Design the front cover of a floor-scrubbing robot's body, z 190 to 441. Datum: floor under the robot's centre, y forward.

- It meets the rear cover at y −5. Both are 250 mm from centre at z 198 and 199 at z 441; plan corners are centred on ±88.
- Battery hatches fill both sides behind y 114, z 199 to 419.
- Keyhole tabs for 3.5 mm screws: front face y 232, x ±70, z 217; entry 8 mm lower.
- Waist strip, inner face y 194.5: 2.9 mm screws at x ±62, z 445.5.
- Depth camera: window 84 × 6, face at y 230, z 383; ears' front y 204, x ±30, z 404.
- Charging contacts, M5 with 12 mm heads: x 0, z 224 and 255.
- Two 14 mm sonars, 28 apart, z 350, in a glued 58 × 30 bezel.

Knocks, splashes, detergent. 2,000 a year.

At 2,000 a year a mould pays, and ABS takes knocks and detergent. The wall is 2.8 mm. The sides lean in by 12 degrees, so the shell leaves its core easily; slides form the hatch openings and the nose. The bosses inside the front and the nose's hollow would lock a solid core, so its front part draws back to the rear first.

The nose is there because the camera's window stands 19 mm ahead of the skin at z 383. Its slit is 84 × 6, and two bosses inside meet the camera's ears.

The charging contacts need upright seats on a leaning wall. Each gets a flat recess 1.2 mm deep with a boss behind it, which leaves 3.2 mm under the head. The recess is 13 mm wide, and a boss of only 12 would leave just 0.2 mm of wall at the recess's lower edge, too thin to mould or to take knocks. So the bosses are 17 mm wide and run into the wall's inner face all round, which leaves 2 mm there. A 48 × 20 opening clears the sonars and leaves 5 mm all round to glue the bezel.

Two lugs on webs reach up behind the waist strip. Their screws hold the shell up in its keyholes; with them out, it drops 8 mm and comes off forward.

The part in CadQuery (millimetres):

```python
"""Front shell. With the two waist screws out it drops from its keyholes and comes off forward."""

import math
import cadquery as cq

SIDES = (1, -1)  # right, left
CORNER = 88
WALL, DRAFT, DEEP_DRAFT = 2.8, 0.6, 1
SEAM_Y, SEAM_GAP = -5, 0.6
SKIRT_HALF = 251.5
BODY_LOW = 190
BODY_KNEE = 198
BODY_TOP = 441
KNEE_HALF, NECK_HALF, WAIST_HALF = 250, 199, 198
BODY_SLOPE = (KNEE_HALF - NECK_HALF) / (BODY_TOP - BODY_KNEE)
NOSE_HALF, NOSE_TOP, NOSE_LOW, NOSE_LEAN = 46, 432, 373, 31
SLIT, SLIT_Z = (84, 6), 383
DEPTH_SEAT_Y = 204
DEPTH_SCREW_X = 30
DEPTH_SCREW_Z = 404
BEZEL = (58, 30, 1.6)
BEZEL_Z = 350
CONTACT_Z = (224, 255)
CONTACT_SINK = 1.2
HATCH_FRONT = 114
HATCH_LOW = 199
HATCH_TOP = 419
WAIST_SCREW_X = 62
WAIST_SCREW_Z = 445.5
SHELL_TAB_X = 70
SHELL_TAB_Y = 232
SHELL_TAB_Z = 217


def slope(degrees):
    return math.tan(math.radians(degrees))


def body_half(z):
    return KNEE_HALF - (z - BODY_KNEE) * BODY_SLOPE


def block(x, y, z):
    return cq.Workplane("XY").box(x[1] - x[0], y[1] - y[0], z[1] - z[0], centered=False).translate((x[0], y[0], z[0]))


def rod(d, start, end):
    way = cq.Vector(end) - cq.Vector(start)
    return cq.Workplane(obj=cq.Solid.makeCylinder(d / 2, way.Length, cq.Vector(start), way))


def boss(d, root, tip, draft=DEEP_DRAFT):
    """A moulded boss or cored hole, d across at its tip."""
    way = cq.Vector(tip) - cq.Vector(root)
    return cq.Workplane(obj=cq.Solid.makeCone(d / 2 + way.Length * slope(draft), d / 2, way.Length, cq.Vector(root), way))


def pilot(d, mouth, end):
    """A cored hole for a tapping screw, d across at its end."""
    return boss(d, mouth, end, DRAFT)


def plan(half, z):
    wire = cq.Workplane("XY", origin=(0, 0, z)).rect(2 * half, 2 * half).val()
    return wire.fillet2D(half - CORNER, wire.Vertices())


def body_cone(inset):
    low = KNEE_HALF - inset + (0.2 if inset else -1.2)
    plans = [plan(low, BODY_LOW), plan(KNEE_HALF - inset, BODY_KNEE), plan(body_half(BODY_TOP) - inset, BODY_TOP)]
    return cq.Workplane(obj=cq.Solid.makeLoft(plans, True))


def nose(inset):
    """The hood over the structured-light sensor."""
    plane = cq.Plane((0, body_half(NOSE_TOP), NOSE_TOP), (-1, 0, 0), (0, 1, slope(NOSE_LEAN)))
    section = cq.Plane(plane.toWorldCoords((0, 12, -inset)), plane.xDir, plane.yDir * -1)
    chin = cq.Plane((0, body_half(NOSE_LOW), NOSE_LOW + inset), (1, 0, 0), (0, -slope(10), 1))
    half = NOSE_HALF - inset / 3
    return (
        cq.Workplane(section)
        .polyline([(-half, 0), (half, 0), (half + 40, -34), (-half - 40, -34)])
        .close()
        .extrude(110)
        .faces(cq.selectors.DirectionMinMaxSelector(plane.zDir))
        .edges(cq.selectors.ParallelDirSelector(plane.yDir))
        .fillet(14 - inset)
        .intersect(cq.Workplane(chin).rect(400, 400).extrude(200))
        .faces("<Z")
        .edges("not <Y")
        .fillet(5 - inset)
    )


def front_form(inset):
    hood = nose(inset).intersect(block((-CORNER, CORNER), (0, SKIRT_HALF), (BODY_KNEE, BODY_TOP - 1)))
    body = body_cone(inset).union(hood)
    if not inset:
        front = body.faces(cq.selectors.NearestToPointSelector((0, body_half(300), 300))).val()
        body = body.newObject(front.innerWires()[0].Edges()).fillet(4)
    return body


rear = SEAM_Y + SEAM_GAP / 2
lug = WAIST_HALF - 3.7
length = HATCH_FRONT - rear + 20
hatch = (
    block((-KNEE_HALF, KNEE_HALF), (HATCH_FRONT - length, HATCH_FRONT), (HATCH_LOW, HATCH_TOP))
    .edges("|X")
    .fillet(8)
)
part = (
    front_form(0)
    .cut(front_form(WALL))
    .cut(block((-SKIRT_HALF, SKIRT_HALF), (-SKIRT_HALF, rear), (BODY_LOW - 1, BODY_TOP + 1)))
    .cut(hatch)
    .cut(cq.Workplane("XZ", origin=(0, NECK_HALF, SLIT_Z)).slot2D(*SLIT).extrude(-50))
    .cut(cq.Workplane("XZ", origin=(0, NECK_HALF, BEZEL_Z)).slot2D(BEZEL[0] - 10, BEZEL[1] - 10).extrude(-50))
)

for z in CONTACT_Z:
    y = body_half(z)
    # wider than the recess by 2 all round, and cut off within the leaning wall
    backing = boss(17, (0, y, z), (0, y - CONTACT_SINK - 3.2, z)).intersect(body_cone(WALL / 2))
    part = (
        part.union(backing)
        .cut(boss(13, (0, y + 3, z), (0, y - CONTACT_SINK, z)))
        .cut(rod(5.2, (0, y, z), (0, y - 5, z)))
    )

for s in SIDES:  # lugs behind the waist strip and bosses for the keyhole screws
    x, z = s * WAIST_SCREW_X, WAIST_SCREW_Z
    web = [(lug, z), (lug, BODY_TOP), (NECK_HALF - 1, BODY_TOP), (body_half(420) - 1, 420), (lug - 8, BODY_TOP - 3), (lug - 8, z)]
    part = (
        part.union(boss(6, (x, lug, z), (x, lug - 9, z)))
        .union(cq.Workplane("YZ", origin=(x, 0, 0)).polyline(web).close().extrude(1.2, both=True))
        .cut(pilot(2.1, (x, lug, z), (x, lug - 9, z)))
    )
    x, z, y = s * SHELL_TAB_X, SHELL_TAB_Z, body_half(SHELL_TAB_Z)
    part = (
        part.union(boss(7, (x, y - 1.5, z), (x, SHELL_TAB_Y, z)))
        .cut(pilot(2.5, (x, SHELL_TAB_Y, z), (x, y - 2.5, z)))
    )

# bosses for the depth sensor
for x in (DEPTH_SCREW_X, -DEPTH_SCREW_X):
    part = part.union(
        boss(6, (x, DEPTH_SEAT_Y + 16, DEPTH_SCREW_Z), (x, DEPTH_SEAT_Y, DEPTH_SCREW_Z))
        .cut(pilot(2.1, (x, DEPTH_SEAT_Y, DEPTH_SCREW_Z), (x, DEPTH_SEAT_Y + 8.5, DEPTH_SCREW_Z)))
        .intersect(nose(WALL / 2))
    )

result = part
```
